Measured from the pot's axis and its rim.
- Job: lift, pour and screw shut a hot coffee pot.
- Pot wall: ten-sided, one edge facing the handle, 56 mm out at the rim and 53.5 mm out 37 mm below.
- Hinge lug: reaches 70.8 mm out, from 7.5 mm above the rim to 6 below.
- Fin under it: 6.6 mm wide, narrowing downward by 1.5° a side, to 67 mm out and 16.5 mm below the rim. Its root has R1.5. An M3 hole, tapped 8.5 mm deep, enters its lower end 61 mm out.
- Lid ears turn on both sides, 13.8 mm apart; the lid passes 7.7 mm above the rim.
- Reach: 140 mm at most.
- Loads: 30 N up; 50 N sideways on the grip.
- Wall near 100 °C; replaceable at home.
- 200,000 a year.

Bakelite insulates and does not soften at the wall's temperature. It is injection moulded on its side, with 1.5° of draft and edges rounded by 1.8 mm.

A slot takes the fin with 0.15 mm of play a side, and the root is notched to the wall's edge. One M3 x 12 screw enters from below. Its head bears on 5 mm of bakelite, leaving 7 mm of thread in the fin, and sits in a 6.4 mm well away from the fingers.

At 13 mm wide, the handle passes between the lid's ears. Its top, 7 mm above the rim, stays under the lid. The grip reaches about 116 mm out, is open below, and leaves over 40 mm for the fingers beneath the root.

Weak point: at 0.5 Nm the screw clamps with 830 N, which holds 2.5 Nm sideways. A 50 N pull at the grip's tip exceeds that, and the handle rocks in its slot.

CAD program (CadQuery, mm):

```python
"""Handle."""

import math

import cadquery as cq

SIDES = 10
FLAT = math.cos(math.pi / SIDES)  # radius to a facet over radius to an edge
DRAFT = 1.5
COLLAR_H = 14.5
WAIST_R, RIM_R, RIM = 49.5, 56, 109
LUG_END, LUG_TOP, LUG_BOTTOM = 70.8, 7.5, -6
LUG_START = 50
FIN_W, FIN_END, FIN_BOTTOM, FIN_ROOT, LUG_ROOT = 6.6, 67, -16.5, 1.5, 0.6
FIXING_X = 61
FIXING_Z = -21.5
FIXING_HOLE = 3.4
FIXING_WELL = 6.4
HANDLE_T, HANDLE_PLAY = 13, 0.15
HANDLE_ROUND = 1.8
HANDLE = [(51, 7, 2.5), (93.7, 7, 3), (116.8, -67.3, 4), (106, -99.8, 3), (93.8, -93.3, 3), (102.6, -67.5, 6),
          (90, -26, 22), (68.5, -15.5, 9.5), (60, -36.5, 2.5), (48, -37, 2.5)]


def outline(points):
    """A closed sketch through (x, y, corner radius)."""
    corners = [p[:2] for p in points]
    sketch = cq.Sketch().polygon(corners + corners[:1])
    for x, y, radius in points:
        sketch = sketch.reset().vertices(cq.selectors.NearestToPointSelector((x, y, 0))).fillet(radius)
    return sketch.reset()


def drafted(x0, x1, width, top, bottom):
    """A lug on the handle's side that narrows downward."""
    return (
        cq.Workplane("XY")
        .rect(x1 - x0, width)
        .extrude(top - bottom, taper=DRAFT)
        .rotate((0, 0, 0), (1, 0, 0), 180)
        .translate(((x0 + x1) / 2, 0, top))
    )


def chamber_facets():
    """The faceted chamber, heights from the rim."""
    height = RIM - COLLAR_H
    taper = math.degrees(math.atan((RIM_R - WAIST_R) * FLAT / height))
    return (
        cq.Workplane("XY")
        .polygon(SIDES, 2 * RIM_R)
        .extrude(height, taper=taper)
        .rotate((0, 0, 0), (1, 0, 0), 180)
    )


def fin_root(play=0):
    """The fin with the wall that it is blended into, heights from the rim."""

    def on_wall(edge):
        c = edge.Center()
        return 0 < c.x < RIM_R and FIN_BOTTOM - 1 < c.z < LUG_BOTTOM - 1

    return (
        chamber_facets()
        .union(drafted(LUG_START, FIN_END, FIN_W + 2 * play, LUG_BOTTOM, FIN_BOTTOM))
        .edges()
        .filter(on_wall)
        .fillet(FIN_ROOT + play)
    )


def handle_blank():
    return (
        cq.Workplane("XZ")
        .placeSketch(outline(HANDLE))
        .extrude(HANDLE_T / 2, taper=DRAFT)
        .faces("<Y")
        .edges()
        .fillet(HANDLE_ROUND)
        .mirror("XZ", union=True)
    )


def handle_seat():
    """What the chamber's edge and lugs take out of the handle's root."""
    play, under = HANDLE_PLAY, LUG_BOTTOM - HANDLE_PLAY

    def in_corner(edge):
        # where the fin meets the lug above it and the chamber's wall
        c = edge.Center()
        reach = FIN_END + 1 if c.z > under - 1 else RIM_R
        return abs(c.y) < FIN_W and 0 < c.x < reach and FIN_BOTTOM - 1 < c.z < LUG_BOTTOM

    return (
        chamber_facets()
        .union(drafted(LUG_START - 10, LUG_END + play, 2 * HANDLE_T, LUG_TOP, under))
        .union(drafted(LUG_START, FIN_END + 0.5, FIN_W + 2 * play, LUG_BOTTOM, FIN_BOTTOM))
        .edges()
        .filter(in_corner)
        .fillet(LUG_ROOT + play)
        .union(fin_root(play))
    )


def handle_bore(depth=20):
    """The screw's hole, and the drafted well that keeps its head from the fingers."""
    hole, well = FIXING_HOLE / 2, FIXING_WELL / 2
    return (
        cq.Workplane("XZ", origin=(FIXING_X, 0, 0))
        .polyline([(0, FIN_BOTTOM), (hole, FIN_BOTTOM), (hole + 0.05, FIXING_Z), (well, FIXING_Z),
                   (well + depth * math.tan(math.radians(1)), FIXING_Z - depth), (0, FIXING_Z - depth)])
        .close()
        .revolve(360, (0, 0, 0), (0, 1, 0))
    )


result = handle_blank().cut(handle_seat()).cut(handle_bore())
```
